Cleaners take this plate off by hand to change a scrubbing roller; it carries the roller's idler bearing. Origin: roller axis, on the deck's side plate. Coordinates in mm, rearward and up.

- Bearing housing behind it, 58 mm diameter, with M6 threads at (23.6, -4.6) and (-23.6, 4.6), and 5 mm pin holes at (4.2, 21.6) and (-4.2, -21.6).
- Shaft seal 12 x 19 x 3 on the axis, held in this plate.
- M6 stud at (13, 58) with a 34 mm hand nut; fixed 5 mm locating pin at (40, 37).
- Keep clear of 7.6 mm screw heads at (-56, 19), (-56, 45) and (59, 44), and of a 56 mm wheel centred at (-84, -13). The debris tray slides out sideways past the plate, rearward of x = 53.
- Floor at -43; the deck may sink 6 mm.
- Loads: 35 N upward and 14 N of drag at the bearing, and up to 27 N outward from a spring.
- Wet, with detergent. Yearly need: 1,500.

One nut has to hold the plate, so the pin must stop it from turning. The upward load acts 13 mm from the stud and the drag 58 mm: 35 x 13 + 14 x 58 = 1.3 N m. Over the 34 mm between stud and pin that is under 40 N, which 3 mm aluminium bears easily.

The sheet is 5052, laser-cut, tumbled and powder-coated. It is light in the hand and stands the wet, and its thickness equals the seal's width. The seal's seat is reamed, to 19 mm.

The pin's hole is 5.3 mm, so the plate slips on without force and still finds its place. Stud and housing screws have 6.6 mm holes. By themselves, these let the housing sit 0.3 mm off the seal, whose lip grips the shaft by only 0.15 mm: it can gape on one side and let water through to the bearing. So two 5 x 10 mm grooved pins, pressed through the plate into the housing, centre it. Their 5 mm holes, at (4.2, 21.6) and (-4.2, -21.6), are reamed with the seal's seat.

The outline is wide at the bottom and narrows upward, which clears the wheel and the three screw heads. The rear edge stops at least 1 mm short of the tray. Its top edge stands at 79 mm, 4 mm above the hand nut. The bottom edge is 9 mm off the floor, or 3 mm when the deck has sunk.

CAD program (build123d, mm):

```python
"""End plate. Comes off by one hand nut, with the idler, so that the roller pulls out sideways.

Drawn in the robot's coordinates: x rearward, y to the right, z up from the floor. The brief's origin lies at (-181, -234, 43)."""

import math
from build123d import *

CUT = Mode.SUBTRACT
SIDES = (-1, 1)  # left, right
UP, DOWN, FORE, AFT, LEFT, RIGHT = (0, 0, 1), (0, 0, -1), (-1, 0, 0), (1, 0, 0), (0, -1, 0), (0, 1, 0)
WALL = 3
SHEET = 3
CORNER_R = 85
BASE_HALF = 260
SLOT_Z = (305, 358)
BODY_Z = (397, 720)
EYE_Y = 85
EYE_H = 135
FACE_SONAR = (118, 285)
LID_Z = (720.2, 740)
BRIDGE_Z = 725
CONSOLE_X = (8, 136)
SHOULDER_Y = 185
POD_Y = (231, 285)
PIVOT = (72, 0, 761)
HANDLE_RISE = 3
WHEEL_R = 86.5
AXLE_FLAT = 6.5
BRUSH_X = -391
BRUSH_Y = 218
GEARMOTOR_Z = 71
BRUSH_TILT = 3
BRUSH_DROP = 66
BRUSH_HUB = (28, 42)
BRUSH_FLOAT = (-7, 4)
BRUSH_SHAFT = BRUSH_DROP - BRUSH_HUB[0] - BRUSH_FLOAT[0]
ROLLER = (-181, 43)
IDLER_TILT = -11
HOUSING_BOLT_R = 24
HOUSING_DOWEL_R = 22
GAUGE_X, GAUGE_R, DECK_Y, HAND_NUT, DOWEL = -265, 28, (-231, 195), (-168, 101), (-141, 80)
BITE = 2  # bristles and blades give this much under their tool's weight before its wheels bear
GAUGE_Z = GAUGE_R + BITE
WASHER = 1.6
CHASSIS_Z, WAIST_Z, APRON_X = 186, 385, -410
UNDER_Z = CHASSIS_Z - SHEET
BLOCK_Y = 179
BLOCK_BOLTS = [(x, y) for x in (-17, 17) for y in (-14, 14)]
CASTER_X = -350
CASTER_Z = 128
UPRIGHT_Y = 205
UPRIGHT_BOLTS = (-112, -26, 60)
TOE_X = -295
BULKHEAD_X = -350
SPINE_X = 88
REAR_TAB_X = 97.3
SPINE_BOLTS = [(69, 92), (22, 135), (66, 135)]
HEAD_BOLTS = [(x, UPRIGHT_Y - 16) for x in UPRIGHT_BOLTS]
DOORS = {"battery": (7.5, 224.5), "service": (-188.5, -51.5)}
CORNER_CENTRE, CORNER_SCREW_Z, BAND_SCREW = (-335.8, 175), 207, (-247, 220)
GUIDES = [(y, z) for y in (-95, 95) for z in (120, 160)]
GUIDE_X = -430.4
DROP_TAB_X = 78
DROP_DEEP = 13
DROP_BOLTS = (16, 28)
DROPS = [((x, s * y, z), way) for x, y, z, way in ((APRON_X, 68, 106, FORE), (DROP_TAB_X, 236, 138, AFT)) for s in SIDES]
HOOD_TOP = 94
MOTOR_Z = 124.5
MOTOR_BOLTS = [(19, 0), (0, 19), (-19, 0), (0, -19)]
HOOD_PORTS = [(-237, 62), (-237, 88), (-122, 87)]
LINK_X, LINK_Z, LINK_DROP, LINK_Y = (-134, -36), (116, 144), 14, 153
ACTUATOR_LENGTH = 160
MAST_HALF = 18.5
SQUEEGEE_X = 135
SQUEEGEE_R = 420
BEAM_HALF = 15
SQUEEGEE_CENTRE, STRAP_ANGLES, STRAP_Z, BLADE, STRAP = (SQUEEGEE_X - SQUEEGEE_R, 0), (-24, -10, 10, 24), 33, 3, 1.5
ARM_PIVOT = (-45, 75)
ARM_HALF = 60.4
ARM_TOP = 53
SUPPORT_X = 60
HANGER_HALF = 54
ROCKER_X = 105
ROCKER_Z = 66
ROCKER_BLOCK = (24.7, 72, 25)
PRESS_AT = (8, 0)
SEAT_FLOOR = 3
PRESS_Z = (ARM_TOP + SEAT_FLOOR, UNDER_Z - SEAT_FLOOR)
LIFT_PINS = {"deck": (ROLLER[0], LINK_Z[1]), "squeegee": (SUPPORT_X, ARM_TOP + LINK_Z[1] - HOOD_TOP)}
LIFT_SET = {"deck": 0, "squeegee": 4}  # the squeegee's actuator hangs lower, so that the suction hose stays clear of the tail
CASE_PINS = {tool: (x, z + ACTUATOR_LENGTH - LIFT_SET[tool]) for tool, (x, z) in LIFT_PINS.items()}
MAIN_BOARD_AT = (-205, -130, 196)
MAIN_HOLES = [(-90, -65), (-90, 65)]
EYE_HOLES = [(u, v) for u in (-54, 54) for v in (-58, 58)]
EYE_X = -403
EYE_Z = BODY_Z[0] + EYE_H
CAMERAS = {657: 15, 427: 35}
FACE_SONAR_Z = BODY_Z[0] + FACE_SONAR[1]
SONAR_BOLTS = (-26, 26)
TANK_BOLTS = [(-95, 625), (95, 625)]
FLANK_Y = 216
FLANK_BOLT = (-215, 414)
ROOF_BOLTS = [(-200, -150), (-200, 150)]
WASTE_BOLTS = [(-76, 465), (76, 465)]
INSERT_FLANGE = 4.85
PUMP = (67, 125, 150)
BLOWER = (55, 645)
INLET = (-62, 672)
DRAIN = (0, 432)
HOSE_CLIP = (80, 520)
LIDAR_X = -345
FRICTION_Y = SHOULDER_Y - 7
STOP_R = 22
PIVOT_BOLTS = [(-32, -20), (32, -20)]
HANDLE_BOSSES = [(x, s * y) for x, y in ((-508, 45), (-499, 140), (-462, 202), (-385, 221), (-310, 227), (-245, 201), (-182, 175), (-142, 169), (-104, 169)) for s in SIDES]
STOP_ANGLE = 215
TONGUE_BOLTS = (-88, -160)
POD_BOLTS = [(68, 706), (120, 708), (120, 672)]


def spot(axis, level, u, v):
    """A point of the sketch plane across that axis: (y, z) across x, (x, z) across y, (x, y) across z."""
    if isinstance(axis, Plane):
        return axis.from_local_coords((u, v, level))
    return Vector({"x": (level, u, v), "y": (u, level, v), "z": (u, v, level)}[axis])


def bends_of(corners):
    """Each corner (u, v, radius) with its radius and the directions to its two neighbours."""
    points = [Vector(c[0], c[1]) for c in corners]
    for k, p in enumerate(points):
        yield p, (*corners[k], 0)[2], (points[k - 1] - p).normalized(), (points[(k + 1) % len(points)] - p).normalized()


def sketch(axis, level, corners):
    """A closed outline of lines with rounded corners."""
    runs = []
    for p, r, a, b in bends_of(corners):
        half = math.acos(max(-1, min(1, a.dot(b)))) / 2
        run = [p + a * (r / math.tan(half)), p + (a + b).normalized() * (r / math.sin(half) - r), p + b * (r / math.tan(half))] if r else [p]
        runs.append([spot(axis, level, q.X, q.Y) for q in run])
    edges = []
    for run, following in zip(runs, runs[1:] + runs[:1]):
        if len(run) == 3:
            edges.append(Edge.make_three_point_arc(*run))
        if (following[0] - run[-1]).length > 1e-6:
            edges.append(Edge.make_line(run[-1], following[0]))
    return Face(Wire(edges))


def pad(axis, start, end, corners, mode=Mode.ADD):
    """Extrudes an outline between two levels."""
    way = spot(axis, end, 0, 0) - spot(axis, start, 0, 0)
    extrude(sketch(axis, start, corners), amount=way.length, dir=way.normalized(), mode=mode)


def rounds(axis, start, end, d, centres=((0, 0),), mode=Mode.ADD, end_d=None):
    """Round bosses or holes between two levels; conical with end_d."""
    way = spot(axis, end, 0, 0) - spot(axis, start, 0, 0)
    planes = [Plane(spot(axis, start, *c), z_dir=way) for c in centres]
    add([Solid.make_cone(d / 2, end_d / 2, way.length, p) if end_d else Solid.make_cylinder(d / 2, way.length, p) for p in planes], mode=mode)


def polar(centre, radius, degrees):
    return centre[0] + radius * math.cos(math.radians(degrees)), centre[1] + radius * math.sin(math.radians(degrees))


HANDLE = Plane(Location(PIVOT, (0, HANDLE_RISE, 0)))
SWEEPER = Plane(Location((0, 0, GEARMOTOR_Z), (0, -BRUSH_TILT, 0)))  # nose down, so that only the leading tufts sweep
SWEEPERS = [Plane(Pos(BRUSH_X, s * BRUSH_Y, 0) * SWEEPER.location) for s in SIDES]
HANDLE_STOP = polar((0, 0), STOP_R, STOP_ANGLE)
POD_FRONT_X, POD_FRONT_LEAN = -402, 8


def seats(axis, level, way, centres):
    return [(spot(axis, level, *c), Vector(way)) for c in centres]


def radial(centre, radius, degrees, z, outward=1):
    return Vector(*polar(centre, radius, degrees), z), Vector(*polar((0, 0), outward, degrees))


def paired(*centres):
    return [(x, s * y) for s in SIDES for x, y in centres]


HOUSING_BOLTS = [polar(ROLLER, HOUSING_BOLT_R, IDLER_TILT + a) for a in (0, 180)]
HOUSING_DOWELS = [polar(ROLLER, HOUSING_DOWEL_R, IDLER_TILT + a) for a in (90, 270)]
COVER_EARS, BELT_BOSSES = [(-220, 112), (-142, 112), (-221, 28)], paired((-385, 195), (-72, 222))
POD_FRONT = Plane((POD_FRONT_X, 0, LID_Z[1] - 8), x_dir=LEFT, z_dir=Vector(FORE).rotate(Axis.Y, POD_FRONT_LEAN))
STRAP_FACE = BEAM_HALF + BLADE + STRAP
CLEVIS_Y, LUG_BOLTS = (-9, 8), (15, 27)
CLEVIS_BOLTS = [y + s * v for y, s in zip(CLEVIS_Y, SIDES) for v in LUG_BOLTS]
SCREWS = {
    "blocks": ("M6x16", seats("z", CHASSIS_Z, UP, paired(*[(x, BLOCK_Y + y) for x, y in BLOCK_BOLTS]))),
    "axle caps": ("M8x20", seats("z", WHEEL_R - AXLE_FLAT - 6, DOWN, paired(*[(x, BLOCK_Y + y) for x, y in BLOCK_BOLTS]))),
    "caster": ("M6x10", seats("z", CASTER_Z - 3, DOWN, paired((CASTER_X - 38, 32), (CASTER_X + 38, 32)))),
    "caster bracket": ("M6x16", seats("z", CHASSIS_Z + SHEET, UP, paired((CASTER_X - 33, 68), (CASTER_X + 33, 68)))),
    "brush brackets": ("M5x8", seats("z", CHASSIS_Z, UP, paired((BRUSH_X, BRUSH_Y - 51), (BRUSH_X, BRUSH_Y - 66)))),
    "gearmotors": ("M3x8", [seat for plane in SWEEPERS for seat in seats(plane, -SHEET, -plane.z_dir, paired((0, 14)))]),
    "brushes": ("M4x10", [seat for plane in SWEEPERS for seat in seats(plane, -BRUSH_SHAFT - 1, -plane.z_dir, [(0, 0)])]),
    "drop sensors": ("M3x16", [(Vector(foot) + Vector(way) * DROP_DEEP + Vector(0, 0, z), Vector(way)) for foot, way in DROPS for z in DROP_BOLTS]),
    "hanger": ("M6x10", seats("z", UNDER_Z - SHEET, DOWN, [(ARM_PIVOT[0], -32), (ARM_PIVOT[0], 16)])),
    "masts": ("M5x8", seats("z", CHASSIS_Z + SHEET, UP, [(x + u, -40) for x, _ in LIFT_PINS.values() for u in (-8, 8)])),
    "battery rail": ("M5x8", seats("z", CHASSIS_Z + SHEET, UP, [(-115, 12), (-75, 12)])),
    "dock": ("M4x8", seats("z", CHASSIS_Z + 3, UP, [(-258, 105), (-258, 150)])),
    "pump": ("M4x8", seats("z", UNDER_Z - 3, DOWN, [(PUMP[0] - 55, PUMP[1] - 26), (PUMP[0] - 27, PUMP[1] - 26)])),
    "wheel driver": ("M4x8", seats("z", CHASSIS_Z + 3, UP, [(-90, -148), (-90, -68), (12, -148), (12, -68)])),
    "roller driver": ("M4x8", seats("z", CHASSIS_Z + 3, UP, [(-340, 96), (-340, 196)])),
    "main board": ("3x6", seats("z", MAIN_BOARD_AT[2] + 1.6, UP, [(MAIN_BOARD_AT[0] + x, MAIN_BOARD_AT[1] + y) for x, y in MAIN_HOLES])),
    "upright feet": ("M6x10", seats("z", CHASSIS_Z + SHEET, UP, paired(*[(x, UPRIGHT_Y + 20) for x in (TOE_X + 15, *UPRIGHT_BOLTS)]))),
    "upright heads": ("M6x10", seats("z", WAIST_Z, UP, paired(HEAD_BOLTS[0]))),
    "lidar": ("M3x8", seats("z", SLOT_Z[0] - WALL - SHEET, DOWN, [polar((LIDAR_X, 0), 27, a) for a in (60, 180, 300)])),
    "nose": ("M4x8", seats("z", SLOT_Z[0], UP, paired((-385, 34)))),
    "base top": ("M4x8", seats("z", SLOT_Z[0], UP, paired((-313, 34)))),
    "base tail": ("M4x10", seats("x", 100.85, AFT, [(-210, 205), (-25, 205)])),
    **{f"{door} door": ("M5x8", seats("x", REAR_TAB_X + 2, AFT, [(y0 + 9, 205), (y1 - 9, 205)])) for door, (y0, y1) in DOORS.items()},
    "band corners": ("M4x10", [radial((CORNER_CENTRE[0], s * CORNER_CENTRE[1]), CORNER_R + 0.7, s * 135, CORNER_SCREW_Z) for s in SIDES]),
    "band sides": ("M4x10", [(spot("y", s * (BASE_HALF + 0.45), *BAND_SCREW), Vector(0, s, 0)) for s in SIDES]),
    "left plate": ("M4x12", seats("y", DECK_Y[0] - SHEET, LEFT, HOOD_PORTS)),
    "right plate": ("M4x12", seats("y", DECK_Y[1] + SHEET, RIGHT, HOOD_PORTS)),
    "idler housing": ("M6x16", seats("y", DECK_Y[0] - 2 * SHEET - 2, LEFT, HOUSING_BOLTS)),
    "drive housing": ("M6x16", seats("y", DECK_Y[1], LEFT, HOUSING_BOLTS)),
    "roller motor": ("M4x8", seats("y", DECK_Y[1] + SHEET, RIGHT, [(ROLLER[0] + u, MOTOR_Z + v) for u, v in MOTOR_BOLTS])),
    "belt cover": ("M4x8", seats("y", DECK_Y[1] + SHEET + 2.5, RIGHT, COVER_EARS)),
    "deck lugs": ("M5x8", seats("z", HOOD_TOP + SHEET, UP, paired(*[(LINK_X[0], LINK_Y + v) for v in LUG_BOLTS]) + [(ROLLER[0], y) for y in CLEVIS_BOLTS])),
    "cradle": ("M4x8", seats("z", HOOD_TOP + 2, UP, paired((-120, 60)))),
    "arm lug": ("M5x8", seats("z", ARM_TOP + SHEET, UP, [(SUPPORT_X, y) for y in CLEVIS_BOLTS])),
    "rocker block": ("M5x30", seats("z", ARM_TOP + ROCKER_BLOCK[2], UP, paired((ROCKER_X - 12.5, 16)))),
    "lower seat": ("M5x8", seats("z", PRESS_Z[0], UP, [PRESS_AT])),
    "upper seat": ("M5x8", seats("z", PRESS_Z[1], DOWN, [PRESS_AT])),
    "front strap": ("M4x10", [radial(SQUEEGEE_CENTRE, SQUEEGEE_R - STRAP_FACE + 0.02, a, STRAP_Z, -1) for a in STRAP_ANGLES]),
    "rear strap": ("M4x10", [radial(SQUEEGEE_CENTRE, SQUEEGEE_R + STRAP_FACE, a, STRAP_Z) for a in STRAP_ANGLES]),
    "belt tray": ("4.2x13", seats("z", WAIST_Z, UP, BELT_BOSSES)),
    "spine": ("M6x10", seats("z", WAIST_Z + SHEET, UP, paired(*SPINE_BOLTS))),
    "spine feet": ("M6x16", seats("z", WAIST_Z + SHEET, UP, paired(*HEAD_BOLTS[1:]))),
    "blower": ("M4x8", seats("x", SPINE_X + SHEET, AFT, [polar(BLOWER, 38, a) for a in (90, 210, 330)])),
    "blower plate": ("M4x8", seats("x", SPINE_X + SHEET, AFT, [polar(BLOWER, 63, a) for a in (45, 135, 225, 315)])),
    "elbows": ("M4x8", seats("x", SPINE_X + 3, AFT, [(y + s * 27, z) for y, z in (INLET, DRAIN) for s in SIDES])),
    "hose clip": ("M4x8", seats("x", SPINE_X + 3, AFT, [(HOSE_CLIP[0] + s * 26, HOSE_CLIP[1]) for s in SIDES])),
    "bulkhead": ("M6x10", seats("z", WAIST_Z + SHEET, UP, paired((-372, 160)))),
    "fresh tank": ("M6x10", seats("x", BULKHEAD_X - SHEET, FORE, TANK_BOLTS)),
    "tank flanks": ("M6x10", [(spot("y", s * (FLANK_Y + INSERT_FLANGE + SHEET), *FLANK_BOLT), Vector(0, s, 0)) for s in SIDES]),
    "waste tank": ("M6x10", seats("x", SPINE_X, AFT, WASTE_BOLTS)),
    "computer": ("M4x8", seats("x", BULKHEAD_X - SHEET - 3, FORE, [(0, EYE_Z + s * 55) for s in SIDES])),
    "cameras": ("M3x8", seats("x", BULKHEAD_X, AFT, [(s * 22.5, z) for z in CAMERAS for s in SIDES])),
    "face sonars": ("M3x8", seats("x", BULKHEAD_X, AFT, [(s * FACE_SONAR[0] + u, FACE_SONAR_Z) for s in SIDES for u in SONAR_BOLTS])),
    "eyes": ("M3x6", seats("x", EYE_X - 1.6, FORE, [(s * EYE_Y + u, EYE_Z + v) for s in SIDES for u, v in EYE_HOLES])),
    "front shell": ("M4x8", seats("z", BODY_Z[1], UP, paired((-378, 85)))),
    "roof": ("M6x16", seats("z", BODY_Z[1], UP, ROOF_BOLTS)),
    "hinge": ("M4x12", seats("z", BODY_Z[1] + 2.5, UP, paired((-383, 50)))),
    "lid": ("M4x8", seats(POD_FRONT, 0, POD_FRONT.z_dir, [(u, v) for u in (-34, 0, 34) for v in (16, 50)])),
    "bridge": ("M6x20", seats("z", BRIDGE_Z, UP, paired((106, 30), (106, 92), (42, 105)))),
    "pivot brackets": ("M6x16", seats("z", BRIDGE_Z + 4, UP, paired(*[(PIVOT[0] + u, FRICTION_Y + v) for u, v in PIVOT_BOLTS]))),
    "handle stops": ("M8x16", [(Vector(PIVOT) + spot("y", s * FRICTION_Y, *HANDLE_STOP), Vector(0, s, 0)) for s in SIDES]),
    "tongues": ("M5x12", seats(HANDLE, -16, -HANDLE.z_dir, paired(*[(x, SHOULDER_Y) for x in TONGUE_BOLTS]))),
    "handle": ("4.2x13", seats(HANDLE, -3, -HANDLE.z_dir, HANDLE_BOSSES)),
    "panel": ("M4x10", seats("x", CONSOLE_X[1] - 0.08, AFT, [(s * 61, 737) for s in SIDES])),
    "shoulders": ("M4x10", seats("x", CONSOLE_X[1] - 0.08, AFT, [(s * SHOULDER_Y + y, 737) for s in SIDES for y in (-18, 18)])),
    "left pod": ("M5x8", seats("y", -POD_Y[0] + SHEET, RIGHT, POD_BOLTS)),
    "right pod": ("M5x8", seats("y", POD_Y[0] - SHEET, LEFT, POD_BOLTS)),
    "link pins": ("8x6", [(Vector(x, s * (LINK_Y - 6), z + rise), Vector(0, -s, 0)) for x, rise in zip(LINK_X, (0, LINK_DROP)) for s in SIDES for z in LINK_Z]),
    "arm pins": ("8x6", [(spot("y", s * (HANGER_HALF + WASHER + 6), *ARM_PIVOT), Vector(0, s, 0)) for s in SIDES]),
    "rod pins": ("8x20", seats("y", -12, LEFT, LIFT_PINS.values())),
    "wheel pins": ("8x16", [(Vector(x, y + s * (16 + WASHER), GAUGE_Z), Vector(0, s, 0)) for x, y, s in ((GAUGE_X, DECK_Y[0] - SHEET, -1), (GAUGE_X, DECK_Y[1] + SHEET, 1), (SUPPORT_X, -ARM_HALF, -1), (SUPPORT_X, ARM_HALF, 1))]),
    "guides": ("8x25", seats("x", GUIDE_X + 25, AFT, GUIDES)),
    "rocker pin": ("8x25", seats("x", ROCKER_X - 25, FORE, [(0, ROCKER_Z)])),
    "case pins": ("8x40", seats("y", MAST_HALF + SHEET, RIGHT, CASE_PINS.values())),
}
CLEARANCE = {"M3": 3.4, "M4": 4.5, "M5": 5.5, "M6": 6.6, "M8": 9, "4.2": 4.5}


def holes(groups, tapped=False, deeper=0):
    """Clearance or tapped holes along the screws of these groups."""
    tools = []
    for group in groups.split(", "):
        size, places = SCREWS[group]
        thread, length = size.split("x")
        d = float(thread[1:]) if tapped else CLEARANCE[thread]
        tools += [Solid.make_cylinder(d / 2, float(length) + 1 + deeper, Plane(seat + way, z_dir=-way)) for seat, way in places]
    add(tools, mode=CUT)


y0, y1 = DECK_Y[0] - 2 * SHEET, DECK_Y[0] - SHEET
with BuildPart() as p:
    pad("y", y0, y1, [(-234, 9, 6), (-129, 9, 6), (-132, 122, 16), (-188, 122, 16)])
    rounds("y", y0, y1, 19, [ROLLER], CUT)
    rounds("y", y0, y1, 6.6, [HAND_NUT], CUT)
    rounds("y", y0, y1, 5.3, [DOWEL], CUT)
    rounds("y", y0, y1, 5, HOUSING_DOWELS, CUT)  # reamed with the seal's seat, on which their pins centre the bearing housing
    holes("idler housing")

result = p.part
```
